In a vacuum robot, air leaves the dust bin through its rear wall and must turn down, run rearward and rise into the blower. This duct leads it. The origin is the blower's axis; z = 0 is the robot's inner floor, and "ahead" means toward the bin.

1. Bin outlet: 60 x 30 mm, x ±30, z 9.8 to 39.8. The bin's face is 51.4 mm ahead at the floor and leans toward the blower by 0.6 degrees. The bin slides up and down past a 4 mm foam ring, to be squeezed by about a third.
2. Blower inlet: 28 mm across, facing down at z 15.3, with a 2 mm foam ring.
3. A 1.5 mm foam mat lies on the floor, within a rim 2.8 mm high that follows the duct's foot with 0.15 mm of play.
4. Gear cases of 20.4 mm radius stand at x ±58, 28 mm ahead. The robot's top frame begins at z 46.3.
5. Suction reaches 10 kPa.

50,000 a year.

I leave the duct open below and let the foam mat be its floor. It is then a plain cover that draws off one core, with a slide only for the inlet.

A tall hood, 72 mm wide and 15.6 deep, faces the bin. From it a low channel, 48 mm wide, runs between the gear cases and under the blower, where its roof has a 28 mm hole. The roof lies at z 13.8, which squeezes the blower's ring to 1.5 mm.

The hood's front leans by 0.6 degrees of draft, the same way as the bin. The gap is therefore 2.8 mm at every height, and the 4 mm ring is squeezed evenly.

It needs no screws. The rim on the floor keeps it from sliding. The blower's ring holds it down, and at 10 kPa the air adds about 29 N on its roof. The walls are 1.8 mm of glass-filled nylon, stiff enough to keep the seals' faces in place.

The low channel leaves about 470 mm², less than the blower's 616. That is the cost of passing beneath it.

CAD program (OpenSCAD, mm):

```openscad
// Air duct. Here the blower's axis is at x = 0, y = 113, the robot's inner floor is at z = 22.2, and the bin lies toward -y.

$fn = 96;
eps = 0.01;

DRAFT = 0.6;
FRAME_Z = 68.5;
OUTLET = [-30, 30, 32, 62];
BLOWER = [0, 113];
BLOWER_INLET = 28;
DUCT_R = 24;
DUCT_FOOT = 23.2;
DUCT_TOP = 36;
HOOD = [-36, 36, 64.4, 80];
WALL = 1.8;

HOOD_TOP = FRAME_Z - 0.1;  // leaves room for the gate's stub under the top frame

function grown(box, by) = [box[0] - by, box[1] + by, box[2] - by, box[3] + by];

// A rounded rectangle, given as x0, x1, y0, y1.
module rounded_box(box, r) {
    offset(r) offset(delta = -r)
        translate([box[0], box[2]])
            square([box[1] - box[0], box[3] - box[2]]);
}

// A rounded box whose walls lean inward by DRAFT.
module drafted_box(box, r, h) {
    hull()
        for (x = [box[0] + r, box[1] - r], y = [box[2] + r, box[3] - r])
            translate([x, y, 0])
                cylinder(h = h, r1 = r, r2 = r - h * tan(DRAFT));
}

// The channel from the hood to the blower, round about the blower's axis.
module drafted_channel(r, h) {
    length = BLOWER[1] - HOOD[2] - 6;
    translate(BLOWER)
        linear_extrude(height = h, scale = 1 - h * tan(DRAFT) / r) {
            circle(r);
            translate([-r, -length]) square([2 * r, length]);
        }
}

difference() {
    translate([0, 0, DUCT_FOOT]) {
        drafted_box(HOOD, 2.5, HOOD_TOP - DUCT_FOOT);
        drafted_channel(DUCT_R, DUCT_TOP - DUCT_FOOT);
    }

    // the hollow, open at the foot
    translate([0, 0, DUCT_FOOT - eps]) {
        drafted_box(grown(HOOD, -WALL), 1, HOOD_TOP - WALL - DUCT_FOOT + eps);
        drafted_channel(DUCT_R - WALL, DUCT_TOP - WALL - DUCT_FOOT + eps);
    }

    // the blower's inlet
    translate([BLOWER[0], BLOWER[1], DUCT_TOP - 2])
        cylinder(h = 2 + eps, d = BLOWER_INLET);

    // the outlet of the bin
    translate([0, HOOD[2] + 3, 0])
        rotate([90, 0, 0])
            linear_extrude(height = 5)
                rounded_box(OUTLET, 3);
}
```
